We need 100 million lids a year for a 2 ml centrifuge tube. The lid seals the mouth, snaps shut and opens by thumb. It must stay tied to the tube, which is moulded in polypropylene with the hinge film.

Heights are from the rim face it lands on, radii from the axis.
- Mouth: 10.5 mm at the rim, 9.5 mm at -0.8, a ridge of 9.16 mm at -2.6, then a 9.27 mm bore at -3.7. The sample may rise to -4.8.
- Collar: 12.0 mm outside.
- Lug: 2.6 mm wide, outer corner at radius 7.0 mm and -1.4, underside falling inward at 20°.
- Hinge film, opposite: 3.2 x 0.3 mm, at radius 8.9 mm, underside at 0.
- Hinge arm of the tube, below the film: 3.2 mm wide, from the collar outward, its top at -0.2 by the collar and falling to -0.9 at radius 8.15 mm. The lid must clear it.

Room: 13.5 mm across, 11 mm from axis to nose, 2.4 mm above the rim and, outside the collar, 2.6 mm below it.

Boiling lifts it with 13.5 N. Thumbs may need 30 N to open it and 50 N to shut it. Users write on it and pierce it with needles, and fingers must stay off the rim.

Moulded open in the tube's own polypropylene shot, the lid needs no joining. A hollow plug 4 mm deep carries a 9.42 mm bead near its free end, 0.15 mm larger than the bore. The plug's wall of about 0.55 mm lets the bead spring past the ridge, which then holds it in.

A barb reaches 0.3 mm under the lug with 0.15 mm of play. Its face matches the lug's 20°, so lifting the stepped tab frees it. A 3 mm window above lets the mould form that face without a slide.

The plate is 13.4 mm across and 1.2 mm thick, with a frosted top for writing. A dish underneath thins it to 0.6 mm for the needle. A skirt of 12.2 mm bore hangs 0.9 mm over the collar and keeps fingers off the rim.

At the hinge, two 0.7 mm slots free a tongue that thins to the film, so the plug can centre itself.

Thumb forces and the hot hold are to be tested.

The part in build123d (millimetres):

```python
"""Lid. Its origin is the middle of the face that lands on the rim."""

from math import acos, atan2, cos, hypot, radians, sin, tan
from build123d import *

RIM_Z, BARREL_D = 40.6, 10.8
BARREL_DRAFT, DRAFT = 0.25, 1  # on the polished barrel and on the sides of small features
WALL, TOP_WALL = 0.95, 0.75  # thickest at foot and tip, where the spun sample presses most
TIP_L = 8
COLLAR_D = 12
COLLAR_H = 2.6
SEAT_Z = RIM_Z - COLLAR_H
TAPER = tan(radians(BARREL_DRAFT))
BORE_TAPER = TAPER + (WALL - TOP_WALL) / (SEAT_Z - TIP_L)
FOOT_R = BARREL_D / 2 - TAPER * (SEAT_Z - TIP_L)
STRAP_W, FILM_T, LOOP_R, HINGE_X = 3.2, 0.3, 0.35, 8.9
BAR_LAND = 0.7
FILM_Z = RIM_Z - BAR_LAND - 2 * LOOP_R
ARM_NOSE = 0.5
ROOT_L = 0.25
ROOT_R = 0.5
LID_D, LID_T, EDGE_R, LID_DRAFT = 13.4, 1.2, 0.6, 3  # top and skirt are frosted for writing, and drafted for that texture
FLAT_X, CROWN = 5, 0.4
SKIRT_H, SKIRT_T, SKIRT_R, SKIRT_BORE = 0.9, 1.3, 0.2, COLLAR_D + 0.2
NOSE_X, NOSE_W, NOSE_R = -9.7, 5.4, 1.5
HEEL_X, HEEL_W, HEEL_R = 8.5, 6.4, 0.9
SLOT_X, SLOT_W = 5.4, 0.7
RINGS, RING_R, RING_DEPTH = (9.1, 6.4, 3.8), 0.3, 0.08  # shallow, so that a pen writes across them
DISH_D, SPOT_D = 5.4, 2.2
SPOT_T = 0.6  # what a needle has to pierce
PLUG_H, PLUG_D, PLUG_T, PLUG_DRAFT, PLUG_ROOT = 4, 9.1, 0.6, 0.5, 0.25
SQUEEZE, BEAD_RAMP, BEAD_LAND, BEAD_LEAD, LIP_D = 0.15, 0.25, 0.1, 0.25, 9.1
HOOK_X, HOOK_W, HOOK_H, HOOK_T, HOOK_R, GRIP_STEPS = -8.4, 4.4, 2.3, 0.9, 0.6, 3
WINDOW_X, WINDOW_W = -6.2, 3
LUG_X = -7
CATCH, BARB_LAND, PLAY = 0.3, 0.1, 0.15
CATCH_SLOPE = tan(radians(20))
BARB_SLOPE = tan(radians(35))
BARB_X, BARB_Z = LUG_X + CATCH, FILM_Z - RIM_Z - CATCH * CATCH_SLOPE - PLAY


def bore_radius(z):
    """The barrel's inside radius at height z above the tube's tip, where the rim is at RIM_Z."""
    return FOOT_R - WALL + BORE_TAPER * (z - TIP_L)


def prism(width, widest, *points, blends=()):
    """An outline in x and z, rounded at blends, whose two sides are drafted away from the height widest."""
    with BuildPart() as solid:
        with BuildSketch(Plane.XZ) as outline:
            with BuildLine():
                Polyline(*points, close=True)
            make_face()
            for corner in blends:
                fillet(outline.vertices().sort_by_distance(corner)[0], ROOT_R)
        extrude(amount=width, both=True)
        with BuildSketch(Plane.YZ):
            reach = width / 2 / tan(radians(DRAFT))
            Polygon((width / 2, widest), (0, widest + reach), (-width / 2, widest), (0, widest - reach), align=None)
        extrude(amount=LID_D, both=True, mode=Mode.INTERSECT)
    return solid.part


def lid_outline(inset):
    """A disc that runs out along its tangents to the nose and the heel."""
    def tangent(x, y):
        turn = acos(LID_D / 2 / hypot(x, y))
        angle = atan2(y, x) + (turn if x > 0 else -turn)
        return LID_D / 2 * cos(angle), LID_D / 2 * sin(angle)

    nose, heel = (NOSE_X, NOSE_W / 2), (HEEL_X, HEEL_W / 2)
    with BuildSketch() as outline:
        with BuildLine():
            Polyline((NOSE_X, 0), nose, tangent(*nose))
            RadiusArc(tangent(*nose), tangent(*heel), LID_D / 2)
            Polyline(tangent(*heel), heel, (HEEL_X, 0))
            mirror(about=Plane.XZ)
        make_face()
        fillet(outline.vertices().group_by(Axis.X)[0], NOSE_R)
        fillet(outline.vertices().group_by(Axis.X)[-1], HEEL_R)
        if inset:
            offset(amount=-inset)
    return outline.sketch


def lid_slab(height, inset=0):
    """The lid's outline, drawn up or down with draft: outside faces lean in, inset ones out."""
    lean = abs(height) * tan(radians(LID_DRAFT))
    with BuildPart() as slab:
        loft([lid_outline(inset), Pos(0, 0, height) * lid_outline(inset - lean if inset else lean)], ruled=True)
    return slab.part


def window():
    """The opening through the lid's nose, down to the barb's catching face."""
    floor, back = BARB_Z + (CATCH + PLAY) * CATCH_SLOPE, NOSE_X + HOOK_T
    lean, knee = LID_T * tan(radians(LID_DRAFT)), (back - (HOOK_X - NOSE_X) * floor / HOOK_H, floor)
    return prism(WINDOW_W, LID_T, (WINDOW_X + lean, LID_T), (WINDOW_X, 0), (BARB_X, BARB_Z), (LUG_X - PLAY, floor),
                 knee, (back, 0), (back - lean, LID_T), blends=[knee])


def dish():
    """The hollow in the plug's ceiling, which thins the piercing spot."""
    with BuildPart() as hollow:
        Cone(DISH_D / 2, SPOT_D / 2, LID_T - SPOT_T, align=(Align.CENTER, Align.CENTER, Align.MIN))
    return hollow.part


run, drop = (HOOK_X - NOSE_X) / GRIP_STEPS, HOOK_H / GRIP_STEPS
steps = [(NOSE_X + run * (k + x), -drop * (k + z)) for k in range(GRIP_STEPS) for x, z in ((0.1, 0.5), (1, 1))]
cheek, plug, lean = WINDOW_X - SKIRT_R, PLUG_D / 2, tan(radians(PLUG_DRAFT))
bead = bore_radius(RIM_Z - PLUG_H + BEAD_LEAD) + SQUEEZE / 2
neck = PLUG_H - BEAD_LEAD - BEAD_LAND - BEAD_RAMP
with BuildPart() as lid:
    # plate, flat in the middle and falling toward both ends
    add(lid_slab(LID_T))
    with BuildSketch(Plane.XZ):
        with BuildLine():
            nose = TangentArc((-FLAT_X, LID_T), (NOSE_X, LID_T - CROWN), tangent=(-1, 0))
            heel = TangentArc((FLAT_X, LID_T), (HEEL_X, LID_T - CROWN), tangent=(1, 0))
            Line(nose @ 0, heel @ 0)
            Polyline(nose @ 1, (NOSE_X, -LID_T), (HEEL_X, -LID_T), heel @ 1)
        make_face()
    extrude(amount=LID_D, both=True, mode=Mode.INTERSECT)
    # rounded top edge; the lines across the crown stay as they are
    upper = lid.edges().filter_by(lambda e: e.bounding_box().min.Z > CROWN)
    fillet(upper.filter_by(lambda e: e.bounding_box().size.Y < LID_D / 2), EDGE_R)
    # skirt, which stiffens the nose against the thumb and thins where it covers the collar
    add(lid_slab(-SKIRT_H))
    with BuildPart(mode=Mode.SUBTRACT) as recess:
        add(lid_slab(-SKIRT_H, SKIRT_T))
        split(bisect_by=Plane((cheek, 0, 0), z_dir=(-BARB_Z, 0, BARB_X - cheek)))  # ends flush with the hook
        ceiling, uprights = recess.edges().group_by(Axis.Z)[-1], recess.edges().group_by(Axis.X)[1]
        fillet(ceiling + uprights, SKIRT_R)
    with BuildPart(mode=Mode.SUBTRACT) as seat:
        Cone(SKIRT_BORE / 2 + SKIRT_H * tan(radians(LID_DRAFT)), SKIRT_BORE / 2, SKIRT_H,
             align=(Align.CENTER, Align.CENTER, Align.MAX))
        fillet(seat.edges().sort_by(Axis.Z)[-1], SKIRT_R)
    # hook with its barb, its window, and the stepped face for the thumb
    with BuildPart() as hook:
        add(prism(HOOK_W, 0, (NOSE_X, 0), (NOSE_X, -HOOK_H),
                  (BARB_X - (HOOK_H + BARB_Z - BARB_LAND) * BARB_SLOPE, -HOOK_H),
                  (BARB_X, BARB_Z - BARB_LAND), (BARB_X, BARB_Z), (cheek, 0)))
        fillet(hook.edges().filter_by(Axis.X).group_by(Axis.Z)[0], HOOK_R)
        add(lid_slab(-HOOK_H), mode=Mode.INTERSECT)
    add(window(), mode=Mode.SUBTRACT)
    add(prism(LID_D, 0, (NOSE_X, 0), *steps, (NOSE_X, -HOOK_H)), mode=Mode.SUBTRACT)
    # rings in the flat top, round the piercing spot
    with Locations((0, 0, LID_T + RING_R - RING_DEPTH)):
        for d in RINGS:
            Torus(d / 2, RING_R, mode=Mode.SUBTRACT)
    add(dish(), mode=Mode.SUBTRACT)
    # tongue between two slots, thinning to the film
    root, film_root = heel @ 0.5, (HINGE_X - ROOT_L, FILM_T)
    with BuildSketch():
        with Locations((HINGE_X, 0)):
            Rectangle(2 * (HINGE_X - root.X), STRAP_W + SLOT_W)
            with GridLocations(0, STRAP_W + SLOT_W, 1, 2):
                SlotOverall(2 * (HINGE_X - SLOT_X), SLOT_W)
    extrude(amount=LID_T, both=True, taper=-DRAFT, mode=Mode.SUBTRACT)
    add(prism(STRAP_W, 0, (FLAT_X, 0), (HINGE_X, 0), (HINGE_X, FILM_T), film_root,
              (film_root[0] - ARM_NOSE, FILM_T + ARM_NOSE), root, blends=[film_root]))
    # plug with its sealing bead
    with BuildSketch(Plane.XZ):
        Polygon((plug, -2 * PLUG_ROOT), (plug + PLUG_ROOT, 0),
                (plug - PLUG_T - PLUG_ROOT, 0), (plug - PLUG_T, -PLUG_ROOT),
                (plug - PLUG_T + PLUG_H * lean, -PLUG_H), (LIP_D / 2, -PLUG_H),
                (bead, BEAD_LEAD - PLUG_H), (bead, -neck - BEAD_RAMP), (plug - neck * lean, -neck), align=None)
    revolve(axis=Axis.Z)

result = lid.part
```
